Two thousand of these a year connect a gear motor to a track sprocket made of two plates. All distances run along the shaft from the motor's mounting face.

The shaft is 6 mm, ends at 21 mm, and has a flat from 9 mm to its end that leaves 5.5 mm. A fixed boss of 12 mm diameter reaches to 6 mm. A side plate covers the first 2 mm.

The inner sprocket plate lies from 15 to 17 mm and is centred by its 14.25 mm bore. Three M3 screw heads, 5.6 mm wide and evenly spaced on a 26 mm circle, stand on its motor side and reach in to 12.6 mm; the outer plate's flats run parallel to the radius through one of them. The outer plate is aluminium 5052-H32, 2 mm thick, and starts at 35 mm. It has a 7.7 mm hole with two flats 6.2 mm apart, takes the drive, and is held by a central M4 × 8 screw with a 0.8 mm washer.

The motor stalls at 0.6 N m, and the track then pulls 27 N sideways at 26 mm. A dealer must be able to take the sprocket off with a hex key.

This is a round part with its main features on one axis, so it is turned from 6061-T6 bar, and only the two drive flats are milled.

The body is 14 mm in diameter and centres the inner plate. It starts at 7 mm, 1 mm clear of the motor's boss, and its shoulder at 35 mm carries the outer plate. The bore takes the last 14 mm of the shaft.

An M4 set screw bears on the flat at 12 mm. There a key reaches it between the side plate and the inner sprocket, and the 4 mm wall gives it 3.5 mm of thread. The tenon fits the outer plate two ways round: the set screw's hole must point midway between two of the inner plate's screw heads, as the other way a head blocks it.

The tenon is 7.5 mm with flats 6 mm apart. It is 1.8 mm long, shorter than the 2 mm plate, so the M4 screw clamps the plate and not the tenon. The hole leaves 0.1 mm at each flat, so if the clamp slips, the tenon turns about 2.6° and bears on two corners, 2.1 mm off the middle. At stall each corner takes about 600 / (2 × 2.1) = 143 N. The plate is the softer of the two and yields at about 195 MPa, so the corners bed in until each bears on a strip of 143 / (1.8 × 195), or about 0.4 mm. That is only some 0.02 mm deep. The clamp's friction takes part of that. The M4 thread is 8 mm deep.

The part in FreeCAD (millimetres):

```python
"""Sprocket hub. Bored for the 6 mm motor shaft; two flats at the top drive the outer sprocket.
z = 0 is the hub's inner end, 7 mm from the motor's mounting face, and z points away from the motor."""

import FreeCAD as App
import Part
from FreeCAD import Vector
from math import radians, tan

SIDES = (1, -1)  # the two drive flats, toward +y and -y
FRAME_T = 2
M4 = 4
TRACK_X = 91
TOOTH_ROW_X = 10
POST_L = 2 * TOOTH_ROW_X - FRAME_T
HUB_D, HUB_GAP, HUB_TENON_D, HUB_TENON_FLATS, HUB_TENON_L = 14, 1, 7.5, 6, 1.8  # the gap is to the motor's boss
HUB_BORE_L, HUB_THREAD_L, HUB_SET_SCREW, HUB_CHAMFER, M4_DRILL = 15.5, 8, 5, 0.4, 3.3
MOTOR_BOSS_L = 6
SHAFT_D = 6
INNER_X = 65

HUB_X = INNER_X + MOTOR_BOSS_L + HUB_GAP
HUB_L = TRACK_X + POST_L / 2 - HUB_X

r, c, top, point = HUB_D / 2, HUB_CHAMFER, HUB_L + HUB_TENON_L, tan(radians(31))
bore, pilot, core = SHAFT_D / 2, SHAFT_D / 2 - 0.1, M4_DRILL / 2

# half section as (radius, z), drawn in the YZ plane
profile = [(bore + c, 0), (r - c, 0), (r, c), (r, HUB_L - c), (r - c, HUB_L), (HUB_TENON_D / 2, HUB_L), (HUB_TENON_D / 2, top),
           (M4 / 2, top), (M4 / 2, top - HUB_THREAD_L), (core, top - HUB_THREAD_L),
           (core, HUB_BORE_L + 1 + (pilot - core) * point), (pilot, HUB_BORE_L + 1), (pilot, HUB_BORE_L), (bore, HUB_BORE_L), (bore, c)]
wire = Part.makePolygon([Vector(0, y, z) for y, z in profile + profile[:1]])
hub = Part.Face(wire).revolve(Vector(0, 0, 0), Vector(0, 0, 1), 360)

for s in SIDES:
    y0 = min(s * HUB_TENON_FLATS / 2, s * r)
    hub = hub.cut(Part.makeBox(2 * r, r - HUB_TENON_FLATS / 2, HUB_TENON_L + 1, Vector(-r, y0, HUB_L)))

# set screw hole, through the +x wall only
hub = hub.cut(Part.makeCylinder(M4 / 2, r + 1, Vector(0, 0, HUB_SET_SCREW), Vector(1, 0, 0)))

result = hub.removeSplitter()
Part.show(result)
```
